- Side rail of a roller conveyor that also hides the chain drive. Datum: the track's middle line and the floor.
- Length 1768; inner face at 225; everything below the cover's top at 567. Legs stand under it, at 467.
- Sixteen rollers at 114.3 pitch, axles at 540. Each has a hub of 28.4 mm that passes the inner face, sprockets of 41 mm at 297 and 321, and an axle that ends at 347 with an M8 thread. Rollers go in from above.
- The motor's chain, 13.5 wide, comes up from below at 321, at one end.
- A lift-off cover closes the top, held by five M5 screws from the side.
- Load: half of 150 kg of cartons and 28 kg of rollers.
- 300 a year.

Sprockets have to drop in from above, so a closed section is out. The rail is an open channel, 125 wide, in 3 mm S235, laser-cut and bent twice.

The inner wall has a slot for each roller, 32.4 wide and open at the top. It passes the 28.4 hub with 2 mm on each side, while the sprockets go down inside the channel. The outer wall has a 9 mm hole for each axle, so M8 screws pull the axles against it and fix the rollers.

At the motor's end the floor has a notch 28 wide and 70 long for the chain. Five 7 mm holes in the outer wall take rivet nuts M5 for the cover. The outer wall stops at 561, 3 lower than the inner one, which leaves room for the cover's bend.

The part in CadQuery (millimetres):

```python
"""Drive rail."""

import cadquery as cq

CLEAR = {2.5: 2.9, 3: 3.4, 4: 4.5, 5: 5.5, 6: 6.6, 8: 9, 12: 13.5, 16: 17.5}
RIVET_NUT = (7, 11)  # blind rivet nut M5: hole and length
TRACK_START, TRACK_L, TRACK_W, TRACK_Z, TRACK_RAIL, TRACK_WALL = -815, 1768, 450, 567, (50, 100), 3
TRACK_UNDER = TRACK_Z - TRACK_RAIL[1]
ROLLERS = 16
ROLLER_Z = 540
ROLLER_PITCH = 114.3
ROLLER_Y = [TRACK_START - TRACK_L / 2 + (ROLLERS / 2 - 0.5 - k) * ROLLER_PITCH for k in range(ROLLERS)]
SPROCKET_HUB = 14.2
CHAIN_X = (297, 321)
CHAIN_WAY = 28
CHAIN_NOTCH = 70
DRIVE_RAIL_X = 350
COVER_SCREW_Z = 534
TRACK_SCREW_Y = [ROLLER_Y[k] - ROLLER_PITCH / 2 for k in (0, 4, 7, 10, 14)]
TRACK_MID = TRACK_START - TRACK_L / 2


def make_drive_rail():
    """An open channel that hides sprockets and chains."""
    t, top = TRACK_WALL, TRACK_Z - TRACK_WALL
    inner, outer = TRACK_W / 2, DRIVE_RAIL_X
    rail = (
        cq.Workplane("XZ")
        .polyline([
            (inner, top),
            (inner, TRACK_UNDER),
            (outer, TRACK_UNDER),
            (outer, top - t),
            (outer - t, top - t),
            (outer - t, TRACK_UNDER + t),
            (inner + t, TRACK_UNDER + t),
            (inner + t, top),
        ])
        .close()
        .extrude(TRACK_L / 2, both=True)
    )
    rail = rail.faces("+Z").faces("<Z").edges("|Y").fillet(t)
    rail = rail.faces("<Z").edges("|Y").fillet(2 * t)

    slot_w = 2 * SPROCKET_HUB + 4
    slots = (
        cq.Workplane("YZ", origin=(inner, 0, 0))
        .pushPoints([(y - TRACK_MID, ROLLER_Z + 20) for y in ROLLER_Y])
        .slot2D(40 + slot_w, slot_w, 90)
        .extrude(t)
    )
    notch = (
        cq.Workplane("XY")
        .box(CHAIN_WAY, 2 * CHAIN_NOTCH, t, centered=(True, True, False))
        .edges("|Z")
        .fillet(6)
        .translate((CHAIN_X[1], -TRACK_L / 2, TRACK_UNDER))
    )
    outside = cq.Workplane("YZ", origin=(outer, 0, 0))
    axle_screws = (
        outside.pushPoints([(y - TRACK_MID, ROLLER_Z) for y in ROLLER_Y])
        .circle(CLEAR[8] / 2)
        .extrude(-t)
    )
    cover_screws = (
        outside.pushPoints([(y - TRACK_MID, COVER_SCREW_Z) for y in TRACK_SCREW_Y])
        .circle(RIVET_NUT[0] / 2)
        .extrude(-t)
    )
    return rail.cut(slots).cut(notch).cut(axle_screws).cut(cover_screws)


result = make_drive_rail()
```
